Shell round a small quadcopter's rotors, carrying its cameras and transmitter. Datum: centre of the base plate's top face; x left, y aft, z up; mm.

- Propellers: 50.3 across at (±30.05, ±30.05), z 9.4 to 14.5
- Plate screws, 2 mm, from below: (±50.35, ±50.35) and (±30.05, 0) to z 6.5; (0, ±30.05) to z 12.5, with leads beside them up to z 5.2
- Motor plugs: 18 out on the diagonals, within 9 sideways, up to z 4.3
- Camera pod: 18.6 wide, pivot (0, -59.5, 6.8), M2 screws, 3 mm driver; stopped at level and 55° up by its back, 2.4 behind the pivot
- Cradle: 2 mm screws at (±24.6, -63.4), seat z 14.5
- Deck posts: 4 mm hexagons, 18.03 out on the axes
- Battery leads: two, 1.7 thick, at (10.2, 8.6)
- Transmitter below (0, 41.97) and (±18.03, 60); 1.13 cable at (-4.8, 51.2)
- Foam bumper: round the ducts, z -4 to 13, glued on at the sides and tail
- 48 N corner bumps; 500 yearly

The cradle's seat is at z 14.5, so the whole top is flat at that height. It goes on the printer's bed, and the walls, bosses and lugs grow from it without support. PETG takes thread-forming screws and keeps the thin ducts stiff; a hard crash can crack it.

The 52.5 mm bores leave the tips 1.1 mm, and flare at the mouth. Walls are 1.45 mm thick. A 1.5 mm rim joins the four ducts, and the tail deck is 2.1 mm thick.

The ducts leave 4.7 mm between them. Bosses for the two long screws start at z 7, so the leads pass beneath and the body can be lowered astride them. Notches 21 mm wide and 6.6 mm high clear the motor plugs.

Lugs 2.2 mm thick clamp the pod, and inner shoulders stop its back at both ends of travel. A slit beside the tail window takes the antenna cable. At 1.2 mm it is too wide to grip, so a bead of elastic glue holds the cable there.

The part in build123d (millimetres):

```python
"""Duct body. The base plate's top face, the brief's datum, is at z = 4 here."""

import math
from build123d import *

WHEELBASE = 85
MOTOR_XY = WHEELBASE / 2 / math.sqrt(2)
FOOT_Z = 4
RIM_Z = 18.5
STACK_SQUARE = 25.5  # whoop board standard, turned 45 degrees
STACK_R = STACK_SQUARE / math.sqrt(2)
M2_PITCH = 0.4
M2_CLEAR = 2.2
M2_PILOT = 1.7
HEAD_D = 3.5
SPOKE_REACH = 28.7
CORNER_XY = MOTOR_XY + SPOKE_REACH / math.sqrt(2)
BORE_R, DUCT_R, LIP_R, LIP_T, LIP_EDGE = 26.25, 27.7, 30.3, 1.5, 0.6
FLARE_R, FLARE_H = 27.6, 2.6
LIP_Z = RIM_Z - LIP_T
WAIST_R, WAIST_HOLE_X, WAIST_SEAT_D = 40, 48.3, 3.6
BOSS_R, PILOT_DEPTH = 2.4, 7.5
SIDE_WEB_FROM, SIDE_WEB_TO, SIDE_WEB_W = 26, 35.5, 8
NOTCH_L, NOTCH_W, NOTCH_Z = 10, 21, 10.6
POST_ROOM_R = 2.7
TIE_BOSS_Z, TIE_BOSS_W, TIE_BOSS_L, TIE_PILOT = 11, 7, 5, 6.3
NOSE_WEB_Y = -43
LUG_X, LUG_T, LUG_Y, LUG_ROOT_Y, LUG_KNEE_Z, LUG_TOP_Y, LUG_BLEND = 9.3, 2.2, -65, -46, 11, -58.5, 2.5
STOP_W, PIVOT_SINK = 1.2, 0.5  # the sunk heads let the pivot screws reach 2 mm into the camera
NOSE_BOSS, NOSE_BOSS_R, NOSE_BOSS_Z = (24.6, -63.4), 2.9, 13
TAIL_EAR, TAIL_EAR_R = (32.3, 62.6), 2.7
TAIL_Y, TAIL_EDGE = 60, 3.2
TAIL_FROM, TAIL_T = 38, 2.1
TAIL_Z = RIM_Z - TAIL_T
TAIL_WINDOW = [(0, 44.9), (5, 51.4), (-5, 51.4)]
COAX_SEAT, COAX_SEAT_W = (-4.8, 51.2), 1.2  # a slit at the window's corner takes the antenna's cable
COLLAR_R, COLLAR_H, COAX_BEND = 2.4, 2.1, 3.4  # the slit goes on under the deck, round the cable's bend
LEAD_WAY, LEAD_WAY_L, LEAD_WAY_W, LEAD_WAY_ANGLE = (10.2, 8.6), 4.4, 2.2, -43  # a notch in one duct's lip for the battery leads
ROTORS = [(-1, 1, 1, 28), (-1, -1, -1, 33), (1, 1, -1, 10), (1, -1, 1, 68)]  # side, end, hand (1: anticlockwise from above), blade angle
PIVOT_Y = -59.5
PIVOT_Z = 10.8
TILT_RANGE = (0, 55)
CAMERA_BOARD_Z = -2.4
UFL_X = 1
UFL_Y = 49.2
MOTORS = [(side * MOTOR_XY, end * MOTOR_XY) for side, end, _, _ in ROTORS]
CORNERS = [(side * CORNER_XY, end * CORNER_XY) for side, end, _, _ in ROTORS]
SIDES = [(MOTOR_XY, 0), (-MOTOR_XY, 0)]
TIES = [(0, MOTOR_XY), (0, -MOTOR_XY)]
STACK = [(STACK_R, 0), (0, STACK_R), (-STACK_R, 0), (0, -STACK_R)]
VTX_HOLES = [(0, TAIL_Y - STACK_R), (STACK_R, TAIL_Y), (-STACK_R, TAIL_Y)]
NOSE_BOSSES = [NOSE_BOSS, (-NOSE_BOSS[0], NOSE_BOSS[1])]
TAIL_EARS = [TAIL_EAR, (-TAIL_EAR[0], TAIL_EAR[1])]
LEAD_PLACE = Pos(LEAD_WAY) * Rot(0, 0, LEAD_WAY_ANGLE)  # x along the notch, y toward the duct
COAX_WAY = (Vector(COAX_SEAT) - Vector(UFL_X, UFL_Y)).normalized()
UP = [0, 0, 1]
ON_FLOOR = (Align.CENTER, Align.CENTER, Align.MIN)


def level(z):
    return Plane.XY.offset(z)


def corners(sketch, inside):
    """The sharp corners of a sketch: those that point into the material, or out of it."""
    face = sketch.faces()[0]
    found = []
    for vertex in face.vertices():
        ways = [e.tangent_at(0) if (e @ 0 - Vector(vertex)).length < 1e-4 else -e.tangent_at(1)
                for e in face.edges() if min((e @ t - Vector(vertex)).length for t in (0, 1)) < 1e-4 and not e.is_closed]
        if len(ways) == 2 and ways[0].get_angle(ways[1]) < 174:
            if face.is_inside(Vector(vertex) + (ways[0] + ways[1]).normalized() * 0.05) != inside:
                found.append(vertex)
    return found


waist_x = MOTOR_XY + math.sqrt((LIP_R + WAIST_R) ** 2 - MOTOR_XY ** 2)
touch_x = MOTOR_XY + (waist_x - MOTOR_XY) * LIP_R / (LIP_R + WAIST_R)
with BuildPart() as body:
    # The rim: four rings, tied by the waists, the nose web and the tail deck
    with BuildSketch(level(LIP_Z)) as rim:
        Rectangle(2 * touch_x, 2 * MOTOR_XY)
        with Locations((waist_x, 0), (-waist_x, 0)):
            Circle(WAIST_R, mode=Mode.SUBTRACT)
        with Locations(*MOTORS):
            Circle(LIP_R)
        Rectangle(2 * MOTOR_XY, -NOSE_WEB_Y, align=(Align.CENTER, Align.MAX))
        with BuildSketch(mode=Mode.PRIVATE) as tail:
            Rectangle(2 * (STACK_R + TAIL_EDGE), TAIL_Y + TAIL_EDGE, align=(Align.CENTER, Align.MIN))
            fillet(tail.vertices(), TAIL_EDGE - 0.2)
        add(tail.sketch)
        with Locations(*[(x, y - TAIL_EAR_R) for x, y in TAIL_EARS]):
            SlotCenterToCenter(2 * TAIL_EAR_R, 2 * TAIL_EAR_R, 90)
        fillet([v for v in corners(rim.sketch, inside=True) if v.Y > 0], 1.5)
    extrude(amount=LIP_T)
    chamfer(body.faces().sort_by(Axis.Z)[-1].edges(), LIP_EDGE)
    with BuildSketch(level(LIP_Z)):  # the board bay
        Circle(STACK_R)
        with Locations(*MOTORS):
            Circle(LIP_R, mode=Mode.SUBTRACT)
        with Locations(*STACK):
            Circle(POST_ROOM_R)
        with Locations(LEAD_PLACE * Pos(0, -LEAD_WAY_W / 2)):
            RectangleRounded(LEAD_WAY_L, 2 * LEAD_WAY_W, 0.9)
    extrude(amount=LIP_T, mode=Mode.SUBTRACT)
    # Duct walls, corner bosses and the webs that take the side screws
    with BuildSketch(level(FOOT_Z)):
        with Locations(*MOTORS):
            Circle(DUCT_R)
        with Locations(*CORNERS):
            Circle(BOSS_R)
        with PolarLocations((SIDE_WEB_FROM + SIDE_WEB_TO) / 2, 2):
            Rectangle(SIDE_WEB_TO - SIDE_WEB_FROM, SIDE_WEB_W)
    extrude(amount=LIP_Z - FOOT_Z)
    with BuildSketch(level(TIE_BOSS_Z)):  # the tie screws reach up to these, through channels for the leads that are open from below
        with Locations(*TIES):
            Rectangle(TIE_BOSS_W, TIE_BOSS_L)
    extrude(amount=LIP_Z - TIE_BOSS_Z)
    with Locations(*[(x, y, TIE_BOSS_Z) for x, y in TIES]):
        Cylinder(M2_PILOT / 2, TIE_PILOT, align=ON_FLOOR, mode=Mode.SUBTRACT)
        Cone(M2_CLEAR / 2 + 0.2, M2_PILOT / 2, M2_PITCH, align=ON_FLOOR, mode=Mode.SUBTRACT)
    with BuildSketch(level(LIP_Z)):  # the tail deck is thicker than the rim
        add(tail.sketch)
        Rectangle(WHEELBASE, 2 * TAIL_FROM, mode=Mode.SUBTRACT)
    extrude(amount=LIP_T - TAIL_T)
    with Locations((*COAX_SEAT, TAIL_Z - COLLAR_H)):
        Cylinder(COLLAR_R, COLLAR_H, align=ON_FLOOR)
    with BuildSketch(level(NOSE_BOSS_Z)):
        with Locations(*[(x, y + 2 * NOSE_BOSS_R) for x, y in NOSE_BOSSES]):
            SlotCenterToCenter(4 * NOSE_BOSS_R, 2 * NOSE_BOSS_R, 90)
    extrude(amount=RIM_Z - NOSE_BOSS_Z)
    # Camera lugs, blended into the front ducts
    with BuildPart(mode=Mode.PRIVATE) as lug:
        with BuildSketch(Plane.YZ.offset(LUG_X)) as cheek:
            with BuildLine():
                Polyline((LUG_TOP_Y, RIM_Z), (LUG_ROOT_Y, RIM_Z), (LUG_ROOT_Y, FOOT_Z), (LUG_Y, FOOT_Z), (LUG_Y, LUG_KNEE_Z))
                RadiusArc((LUG_Y, LUG_KNEE_Z), (LUG_TOP_Y, RIM_Z), 12)
            make_face()
            fillet(cheek.vertices().group_by(Axis.X)[0].sort_by(Axis.Y)[0], 1.5)
        extrude(amount=LUG_T)
        with BuildSketch(Plane.YZ.offset(LUG_X)):  # the pod's back meets this shoulder at both ends of its tilt
            Polygon((LUG_Y, FOOT_Z), (LUG_ROOT_Y + 1, FOOT_Z), (LUG_ROOT_Y + 1, RIM_Z), (LUG_Y, RIM_Z), align=None)
            for angle in TILT_RANGE:
                with Locations(Pos(PIVOT_Y, PIVOT_Z) * Rot(0, 0, -angle) * Pos(-CAMERA_BOARD_Z, 0)):
                    Rectangle(50, 50, align=(Align.MAX, Align.CENTER), mode=Mode.SUBTRACT)
        extrude(amount=-STOP_W)
        blend_x = LUG_X + LUG_T + LUG_BLEND
        blend_y = -MOTOR_XY - math.sqrt((DUCT_R + LUG_BLEND) ** 2 - (MOTOR_XY - blend_x) ** 2)
        with BuildSketch(level(FOOT_Z)):
            Polygon((LUG_X + LUG_T, blend_y), (blend_x, blend_y), (blend_x + 2, blend_y + 4), (LUG_X + LUG_T, LUG_ROOT_Y), align=None)
            with Locations((blend_x, blend_y)):
                Circle(LUG_BLEND, mode=Mode.SUBTRACT)
        extrude(amount=LIP_Z - FOOT_Z)
        with BuildSketch(level(LIP_Z)):
            Polygon((LUG_X + 1, LUG_TOP_Y + 1), (NOSE_BOSS[0], NOSE_BOSS[1] + 1), (NOSE_BOSS[0], LUG_ROOT_Y), (LUG_X + 1, LUG_ROOT_Y), align=None)
        extrude(amount=LIP_T)
        with Locations(Plane.YZ.offset(LUG_X + LUG_T)), Locations((PIVOT_Y, PIVOT_Z)):
            CounterBoreHole(M2_CLEAR / 2, HEAD_D / 2 + 0.25, PIVOT_SINK, LUG_T)
    add([lug.part, lug.part.mirror(Plane.YZ)])
    # Bores with flared mouths
    with BuildPart(mode=Mode.PRIVATE) as bore:
        with BuildSketch(Plane.XZ):
            with BuildLine():
                wall = Line((BORE_R, 0), (BORE_R, RIM_Z - FLARE_H))
                TangentArc(wall @ 1, (FLARE_R, RIM_Z), tangent=wall % 1)
                Polyline((FLARE_R, RIM_Z), (0, RIM_Z), (0, 0), (BORE_R, 0))
            make_face()
        revolve(axis=Axis.Z)
    with Locations(*MOTORS):
        add(bore.part, mode=Mode.SUBTRACT)
    with BuildSketch(level(FOOT_Z)):  # ways for the motor plugs
        with PolarLocations(WHEELBASE / 2 - BORE_R, 4, 45):
            Rectangle(NOTCH_L, NOTCH_W)
    extrude(amount=NOTCH_Z - FOOT_Z, mode=Mode.SUBTRACT)
    with BuildSketch(level(FOOT_Z)):
        with Locations(*CORNERS, *SIDES):
            Circle(M2_PILOT / 2)
    extrude(amount=PILOT_DEPTH, mode=Mode.SUBTRACT)
    with BuildSketch(level(RIM_Z)):
        with Locations(*NOSE_BOSSES, *TAIL_EARS, (WAIST_HOLE_X, 0), (-WAIST_HOLE_X, 0)):
            Circle(M2_PILOT / 2)
        with Locations(*VTX_HOLES):
            Circle(M2_CLEAR / 2)
        with BuildLine():
            FilletPolyline(*TAIL_WINDOW, radius=0.6, close=True)
        make_face()
    extrude(amount=FOOT_Z - RIM_Z, mode=Mode.SUBTRACT)
    bend = Vector(*COAX_SEAT, TAIL_Z) - COAX_WAY * COAX_BEND
    with BuildSketch(Plane(bend, x_dir=COAX_WAY)) as slit:
        SlotCenterToCenter(2 * COAX_BEND, COAX_SEAT_W)
        split(bisect_by=Plane.YZ)
    extrude(amount=TAIL_T, mode=Mode.SUBTRACT)
    revolve(slit.sketch, Axis(bend, Vector(UP).cross(COAX_WAY)), 90, mode=Mode.SUBTRACT)
    with Locations((WAIST_HOLE_X, 0, RIM_Z), (-WAIST_HOLE_X, 0, RIM_Z)):
        CounterSinkHole(M2_PILOT / 2, WAIST_SEAT_D / 2, LIP_T, 90)

result = body.part
```
